Job: hold the top of a landing leg under a drone's body rail.

Take as datum the point where the leg's axis meets the rail's flat underside. The rail is 30 mm wide, and its centreline lies 1.9 mm outboard of the datum. It has four M4 threads, 9 mm either side of that centreline and 19 mm fore and aft of the datum.

The leg is an 18 mm aluminium tube that leans 19° outward going down. Its end stops 9 mm short of the datum, measured along the leg. A 3.4 mm hole in its inboard wall, 24 mm down the leg, is there to fix its height and rotation.

A hard landing puts 400 N upward on the foot, 379 mm down the leg, which makes 49 N m at the rail. Depots change bent legs with hand tools, so the tube has to come out while this part stays on the rail. Wet, dirty service; 6,000 a year.

The 49 N m has to leave a thin tube and enter four small screws, so the part is a long collar under a broad flange. It is moulded in PA6-GF30. The mould pulls along the leg and parts on the slanted flange, so the 19° costs no slide.

The collar is 62 mm long and about 26 mm outside, with some 4 mm of wall, and it grips the tube over 53 mm. The bore is moulded slightly small with draft, then drilled to 18 mm, because a tapered bore would hold the leg at one end only.

The flange is 4.5 mm thick and 50 mm long, with gussets fore and aft of the collar.

A slit on the outboard side runs up from the mouth, and one M4 screw 54 mm down closes it. On the inboard side an M3 screw enters the tube's hole and fixes its height and rotation. Undo these two and the leg slides out, while the flange stays on the rail.

CAD program (FreeCAD, mm):

```python
"""Leg socket. The origin is the brief's datum; z runs up the leg's axis and x points outboard, so the rail's underside slants by 19 degrees."""

import FreeCAD as App
import Part
from FreeCAD import Vector
from math import cos, radians, sin, tan

WALL = 3
DRAFT = 0.6
CLEAR_4 = 4.5
REAR = 1
ARM_Z = {REAR: 457}
SOCKET_HALF = 24.5
REAR_DECK = ARM_Z[REAR] - SOCKET_HALF  # top of the deck that carries the hinges of the rear arms
RAIL_X = 104.5
RAIL_H = 55
RAIL_TOP = REAR_DECK - WALL
BELLY = RAIL_TOP - RAIL_H
GEAR_D = 18
COLLAR_D = 26
EAR_HALF = 4
SKID_X = 226
SKID_Z = 16
LEG_SPLAY = 19
LEG_SHORT = 9
LEG_TOP = (BELLY - SKID_Z) / cos(radians(LEG_SPLAY))
LEG_TOP_X = SKID_X - LEG_TOP * sin(radians(LEG_SPLAY))
LEG_SOCKET_L, LEG_FLANGE, LEG_CLAMP, LEG_PIN_Z = 62, (34, 50, 4.5), (18.5, -54), -24
LEG_SCREWS = [(dx, dy) for dx in (-9, 9) for dy in (-19, 19)]
UP, DOWN = Vector(0, 0, 1), Vector(0, 0, -1)


def outline(points, z):
    corners = [Vector(u, v, z) for u, v in points]
    return Part.makePolygon(corners + corners[:1])


def rectangle(x0, y0, x1, y1):
    return [(x0, y0), (x1, y0), (x1, y1), (x0, y1)]


def inset(points, by):
    """The polygon with each side moved inward."""
    sides = list(zip(points, [*points[1:], points[0]]))
    hand = 1 if sum(a[0] * b[1] - b[0] * a[1] for a, b in sides) > 0 else -1
    inward = [Vector(a[1] - b[1], b[0] - a[0], 0).normalize() * hand for a, b in sides]
    moved = [Vector(p[0], p[1], 0) + (m + n) * (by / (1 + m.dot(n))) for p, m, n in zip(points, [inward[-1], *inward], inward)]
    return [(p.x, p.y) for p in moved]


def prism(points, z0, z1, draft=DRAFT):
    """The polygon at z0, extruded to z1; it narrows by the draft, or widens if that is negative."""
    far = inset(points, abs(z1 - z0) * tan(radians(draft)))
    return Part.makeLoft([outline(points, z0), outline(far, z1)], True, True)


def block(x0, y0, z0, x1, y1, z1):
    return Part.makeBox(x1 - x0, y1 - y0, z1 - z0, Vector(x0, y0, z0))


def peg(x, y, z0, z1, d, draft):
    """An upright boss or hole of diameter d at z0."""
    far_d = d - 2 * (z1 - z0) * tan(radians(draft))
    return Part.makeCone(d / 2, far_d / 2, z1 - z0, Vector(x, y, z0))


def hole(at, along, d, depth, **more):
    """A hole that is drilled after moulding, casting or sawing."""
    return {"at": at, "along": along, "d": d, "depth": depth, **more}


def tapped(at, along, d, deep):
    return hole(at, along, {3: 2.5, 4: 3.3}[d], deep + 1.5, tap=d, tap_depth=deep)


def bores(holes):
    tools = []
    for h in holes:
        at, along, d, depth = h["at"], h["along"], h["d"], h["depth"]
        tools.append(Part.makeCylinder(d / 2, depth, at, along))
        if "tap" in h:
            tools.append(Part.makeCylinder(h["tap"] / 2, h["tap_depth"], at, along))
        tools.append(Part.makeCone(d / 2, 0.1 * d / 2, 0.27 * d, at + along * depth, along))
    return tools


# the rail's underside, seen from the top of a leg
FLANGE = App.Placement(Vector(), App.Rotation(Vector(0, 1, 0), LEG_SPLAY)) * App.Placement(Vector(RAIL_X - LEG_TOP_X, 0, 0), App.Rotation())
LEG_PIN_BOSS = COLLAR_D / 2 + 1.3
LEG_SOCKET_HOLES = [
    hole(Vector(0, 0, -LEG_SOCKET_L), UP, GEAR_D, LEG_SOCKET_L - LEG_SHORT),
    tapped(Vector(-LEG_PIN_BOSS - 1, 0, LEG_PIN_Z), Vector(1, 0, 0), 3, 9),
    hole(Vector(LEG_CLAMP[0], -6, LEG_CLAMP[1]), Vector(0, 1, 0), CLEAR_4, 13),
    *[hole(FLANGE.multVec(Vector(x, y, 0)), FLANGE.Rotation.multVec(DOWN), CLEAR_4, 6) for x, y in LEG_SCREWS],
]
drilled = True

width, length, thick = LEG_FLANGE
x, z = LEG_CLAMP
flange = prism(rectangle(2 - width / 2, -length / 2, 1 + width / 2, length / 2), 10, -20)
flange = flange.common(block(-40, -40, -thick, 40, 40, 40).transformed(FLANGE.toMatrix()))

# the ears and the pin's boss have their nominal size at the height of their screw
slope = tan(radians(DRAFT))
ears_z = 1 - LEG_SOCKET_L
ears = prism(inset(rectangle(8, -EAR_HALF, x + 5, EAR_HALF), (z - ears_z) * slope), ears_z, 10, -DRAFT)
boss_z = LEG_PIN_Z - 5
boss = prism(inset(rectangle(-LEG_PIN_BOSS, -3.5, -8, 3.5), (LEG_PIN_Z - boss_z) * slope), boss_z, 10, -DRAFT)

# gussets
corners = [Vector(-3, u, v) for u, v in [(-24, 0), (-11, -36), (11, -36), (24, 0)]]
gussets = Part.Face(Part.makePolygon(corners + corners[:1])).extrude(Vector(6, 0, 0))
gussets = gussets.common(prism(rectangle(-1.6, -30, 1.6, 30), 0, -40))

socket = flange.multiFuse([peg(0, 0, -LEG_SOCKET_L, 10, COLLAR_D - 0.8, -DRAFT), ears, boss, gussets])
socket = socket.cut(block(-60, -60, 0, 60, 60, 40).transformed(FLANGE.toMatrix()))
socket = socket.cut([
    peg(0, 0, -LEG_SOCKET_L, -LEG_SHORT, GEAR_D - 0.3, DRAFT),
    peg(0, 0, -LEG_SHORT, 10, GEAR_D - 3, -1),
    peg(0, 0, 2.5 - LEG_SHORT, 10, GEAR_D + 1, -1),
    prism(rectangle(0, -1.2, x + 8, 1.2), -LEG_SOCKET_L, -15),
    prism(rectangle(11, -1.7, x + 2.5, 1.7), -13, 10, -DRAFT),
    prism(rectangle(-13.2, -1.5, -10.6, 1.5), -14, 10, -DRAFT),
])
if drilled:
    socket = socket.cut(bores(LEG_SOCKET_HOLES))

result = socket.removeSplitter()
Part.show(result)
```
